- Design the latch that keeps a lift-off cover shut on an outdoor electricity meter box. A thumb works it; a wire seal or 8 mm padlock then secures it.
- Datum: the pivot's axis at the cover's outer face, seen from the front; x right, y up.
- Pivot: 4 mm shoulder with a 6.5 mm head, whose underside is 2.2 mm off the cover. The head's rim is 0.4 mm thick. A 9 mm wave washer takes the first 0.7 mm.
- Hasp: a 1.5 mm plate standing out through the cover, from y -4.5 to -3 and x -41 to -15. Its slot runs from x -37.25 to -18.75, and from 0.3 mm below the cover's face to 3.7 above.
- The cover ends at y -8; a shackle can pass below that.
- A quarter turn must free the hasp. Shut, the latch needs a definite stop.
- The hasp itself carries any downward pull on the cover.
- Rain, -30 to 55 °C; 60,000 a year.

One flat hook does the locking, stopping and sealing. It is 1.5 mm stainless 304 from a progressive die, tumbled and left unpainted, because paint would rub off where it turns and slides.

- **Nose and throat:** the nose is 14 mm wide and drops through the 18.5 mm slot. The throat straddles the hasp's near side until its end lands on the hasp, which is the stop.
- **Eye:** 8.4 mm wide for an 8 mm shackle. With the latch shut, its top lies 0.9 mm below the hasp, so a seal or shackle in it can't follow the nose back through the slot.
- **Dimple:** 0.4 mm deep round the 4.2 mm pivot hole. It rides on the washer and sinks the pivot head's rim. The plate then runs 1.1 to 2.6 mm off the cover, with 1.4 mm free below it in the slot and 1.1 above.
- **Thumb tab:** folded outward from the upper edge, about 11 mm high.

The washer's friction and the latch's own weight keep it down before it is sealed.

The part in CadQuery (millimetres):

```python
"""Latch, drawn 25 degrees short of shut; seen from the front, it shuts anticlockwise.

The origin is on the pivot's axis, at the back of the flat plate, 1.1 mm off the cover's outer face.
"""

import math
import cadquery as cq

T, R = 1.5, 1.5                       # sheet, inner bend radius
BEND = T + R
HEEL_R, HEEL_FROM, HEEL_ARC = 8, -100, 165
NOSE, NOSE_R, EYE_TOP, EYE_W = (-28.5, -5.5), 7, (-28, 2.5), 8.4
THROAT = [(-14, -6), (-12.5, 3), (-21.5, 6.5)]
THUMB_Y, THUMB_FROM, THUMB_TO, THUMB_X, THUMB_L, THUMB_R = 13, -33, -6.5, -27, 12.5, 2.5
DIMPLE_D, DIMPLE_H = 8.5, 0.4
RIVET_D = 4
PIVOT_HOLE = RIVET_D + 0.2


def heel(angle):
    a = math.radians(angle)
    return HEEL_R * math.cos(a), HEEL_R * math.sin(a)


def latch_plate():
    plate = (
        cq.Workplane("XY")
        .moveTo(*heel(HEEL_FROM + HEEL_ARC))
        .threePointArc(heel(HEEL_FROM + HEEL_ARC / 2), heel(HEEL_FROM))
        .polyline(THROAT, includeCurrent=True)
        .lineTo(NOSE[0] + NOSE_R, NOSE[1])
        .threePointArc((NOSE[0], NOSE[1] - NOSE_R), (NOSE[0] - NOSE_R, NOSE[1]))
        .threePointArc((NOSE[0] - NOSE_R, -NOSE[1] / 2), (THUMB_FROM, THUMB_Y))
        .lineTo(THUMB_TO, THUMB_Y)
        .close()
        .extrude(T)
        .edges("|Z")
        .filter(lambda e: any((e.Center() - cq.Vector(x, y, T / 2)).Length < 0.01 for x, y in THROAT))
        .fillet(T)
    )
    dx, dy = EYE_TOP[0] - NOSE[0], EYE_TOP[1] - NOSE[1]
    eye = (                                         # eye for a seal or an 8 mm padlock
        cq.Workplane("XY")
        .center(NOSE[0] + dx / 2, NOSE[1] + dy / 2)
        .slot2D(math.hypot(dx, dy) + EYE_W, EYE_W, math.degrees(math.atan2(dy, dx)))
        .extrude(T)
    )
    return plate.cut(eye)


allowance = math.pi / 2 * (R + 0.38 * T)

sections = []
for part in (0, 0.25, 0.5, 0.75, 1):                # the thumb tab tapers through its bend
    left, right = (x + (THUMB_X - x) * part * allowance / THUMB_L for x in (THUMB_FROM, THUMB_TO))
    a = math.radians(90 * part)
    plane = cq.Plane(origin=(left, THUMB_Y, BEND), xDir=(1, 0, 0), normal=(0, -math.cos(a), -math.sin(a)))
    sections.append(cq.Workplane(plane).moveTo(0, -BEND).rect(right - left, T, centered=False).val())
bend = cq.Workplane(obj=cq.Solid.makeLoft(sections))

tab = (
    cq.Workplane("XZ", origin=(0, THUMB_Y + BEND, 0))
    .polyline([(left, BEND), (right, BEND), (THUMB_X, BEND + THUMB_L - allowance)])
    .close()
    .extrude(T)
    .edges("|Y")
    .edges(">Z")
    .fillet(THUMB_R)
)

dimple = cq.Workplane(
    obj=cq.Solid.makeCone(DIMPLE_D / 2, DIMPLE_D / 2 + DIMPLE_H, DIMPLE_H, cq.Vector(0, 0, -DIMPLE_H))
)

result = (
    latch_plate()
    .union(bend)
    .union(tab)
    .union(dimple)
    .cut(dimple.translate((0, 0, T)))
    .faces("<Z")
    .workplane(origin=(0, 0, 0))
    .hole(PIVOT_HOLE)
)
```
